Under the robot's tail we need a plate that carries the mop pad, wets it evenly and comes off by hand for washing. Datum: the body's axis, y rearward, z above the floor.

The belly is flat at z 9.4, out to radius 162. It has slots 3 x 5.6 mm, long side fore and aft, centred at (±126.6, 66) and (±26.6, 142), through a floor 3 mm thick. Four water nozzles, 4.3 mm across, end at z 8.8, at (±17, 28) and (±55, 28). The tyres cover x 110 to 130 on both sides, back to y 39, and they drop 25 mm.

The pad is 4 mm thick when free and should be pressed to 3 mm, which takes about 4 N. It clings to hook tape on a flat underside.

The plate rubs over rugs and sills, is always damp, and gets pulled off daily. Quantity: 1,000,000 a year.

Pad and belly leave a space from z 3 to 9.4, and the plate fills it. It is a shallow ABS tray, open at the top, with a 2.4 mm floor. Its rim and a grid of 1.6 mm ribs stand up to the belly, so the pad's push goes straight into the chassis.

The outline follows the tail at radius 161. Between the wheels it runs forward to y 20, to take in the nozzles; behind each tyre it steps back to y 46, which leaves 7 mm there and about 2 mm at the tyre's inner corner.

Under each nozzle stands a tube with a 5.2 mm bore. It leads the water through the tray on to the pad instead of into the tray.

Four legs, 5 mm wide and 1.2 mm thick, catch on top of the belly's floor with 0.7 mm barbs. The barbs let go on a 45 degree ramp, so a pull of about 25 N should peel one side off; that is to be tested. Windows beside the legs let the mould form the barbs without slides.

The rim lies against the belly all round, so by itself it gives the fingers nothing to pull on with those 25 N. The tray's floor therefore runs out on one side, next to the leg at (128, 66), in a tab 25 mm wide. It ends at radius 173, just inside the chassis' own outline. Past radius 162 the chassis rises, to z 17 over the tab's end, which leaves 11.6 mm there for a fingertip. A round one 9 mm thick bears on the tab at about radius 171; a tab to radius 170 would end short of it. Thicker fingers bear nearer the edge, so they belong in the test of the pull. At 10 mm from the rim, 25 N bend the 2.4 mm tab with 250 N mm, or about 10 MPa, which ABS bears easily.

The model, in build123d:

```python
"""Mop plate."""

import math
from build123d import *

def both(*points):
    """Each point and its mirror image across the middle plane."""
    return [(side * x, *rest) for x, *rest in points for side in (1, -1)]


WALL = 2.4
DRAFT = 1
BELLY, FLOOR = 9.4, 12.4  # ground clearance; top of the chassis' floor
LEG, BARB = 1.2, 0.7  # snap legs
OUTLETS = both((17, 28), (55, 28))
MOP_R, MOP_FRONT, MOP_PAD, MOP_HOOKS, MOP_HOOK = 161, 20, (3, 4), both((128, 66), (28, 142)), 5  # MOP_PAD: fitted and free
MOP_TAB = (173, 25, 33)  # for the finger: reach, width, degrees from +x toward the tail
AHEAD = Plane.XZ


def outline(*points):
    """A polygon; a third number rounds that corner."""
    with BuildSketch() as sketch:
        Polygon(*[p[:2] for p in points], align=None)
        for p in points:
            if len(p) > 2 and p[2]:
                fillet(sketch.vertices().sort_by_distance((*p[:2], 0))[0], p[2])
    return sketch.sketch


def oblong(x0, x1, y0, y1, r=0, grow=0):
    (x0, x1), (y0, y1) = sorted((x0, x1)), sorted((y0, y1))
    with BuildSketch() as sketch:
        with Locations(((x0 + x1) / 2, (y0 + y1) / 2)):
            if r:
                RectangleRounded(x1 - x0 + 2 * grow, y1 - y0 + 2 * grow, r)
            else:
                Rectangle(x1 - x0 + 2 * grow, y1 - y0 + 2 * grow)
    return sketch.sketch


def tiles(points, width, depth, r=0):
    with BuildSketch() as sketch:
        with Locations(*points):
            add(oblong(-width / 2, width / 2, -depth / 2, depth / 2, r))
    return sketch.sketch


def discs(points, d):
    with BuildSketch() as sketch:
        with Locations(*points):
            Circle(d / 2)
    return sketch.sketch


def prism(sketch, start, end, draft=0, on=Plane.XY):
    """The sketch drawn from start to end along the plane's normal, narrowing by draft as it goes."""
    with BuildPart() as solid:
        extrude(sketch, abs(end - start), taper=draft)
    part = solid.part if solid.part.center().Z * (end - start) > 0 else solid.part.mirror(Plane.XY)
    return on.offset(start).location * part


def pad(*args, **words):
    add(prism(*args, **words))


def pocket(*args, **words):
    add(prism(*args, **words), mode=Mode.SUBTRACT)


def cut(*solids):
    add(list(solids), mode=Mode.SUBTRACT)


def snap_leg(face, side, root, catch, barb=BARB):
    """The section of a leg that springs in behind a wall's edge at catch; its barb points to side, and lets go on a 45 degree ramp."""
    way = math.copysign(1, catch - root)
    return outline(*[(face + side * u, v) for u, v in ((-LEG, root), (0, root), (0, catch), (barb, catch + way * barb), (barb, catch + way * (barb + 0.3)),
                                                      (-0.2, catch + way * 3), (0.15 - LEG, catch + way * 3))])


def mop_plan(grow=0):
    with BuildSketch() as sketch:
        Circle(MOP_R + grow)
        add(outline(*[(x, y - grow) for x, y in ((-200, 46), (-112, 46), (-96, MOP_FRONT), (96, MOP_FRONT), (112, 46), (200, 46))], (200, -200), (-200, -200)), mode=Mode.SUBTRACT)
        fillet(sketch.vertices(), 6 + grow)
    return sketch.sketch


def mop_hook_windows():
    return prism(tiles([(x + math.copysign(0.8, x), y) for x, y in MOP_HOOKS], 1.6, MOP_HOOK), 0, FLOOR + BARB)


low, top = MOP_PAD[0], MOP_PAD[0] + WALL
with BuildPart() as plate:
    pad(mop_plan(), low, BELLY, 2)
    pocket(mop_plan(-2.2), BELLY, top, 2)
    reach, wide, angle = MOP_TAB  # the floor runs out under the rising chassis
    add(Rot(0, 0, angle) * prism(oblong(MOP_R - 10, reach, -wide / 2, wide / 2, 5), low, top, 2))
    for y, length in ((52, 290), (78, 270), (100, 240), (122, 196)):
        pad(tiles([(0, y)], length, 1.6), top, BELLY, DRAFT)
    pad(tiles(both((12, 96), (44, 96), (76, 90), (106, 76)), 1.6, 70), top, BELLY, DRAFT)
    pad(discs(OUTLETS, 8), top, BELLY - 0.2, DRAFT)  # the water falls through these on to the pad
    pocket(discs(OUTLETS, 5.2), BELLY, low, DRAFT)
    cut(mop_hook_windows())
    for x, y in MOP_HOOKS:  # about 25 N peel one side off
        pad(snap_leg(x, math.copysign(1, x), top, FLOOR), -y - MOP_HOOK / 2, -y + MOP_HOOK / 2, on=AHEAD)

result = plate.part
```
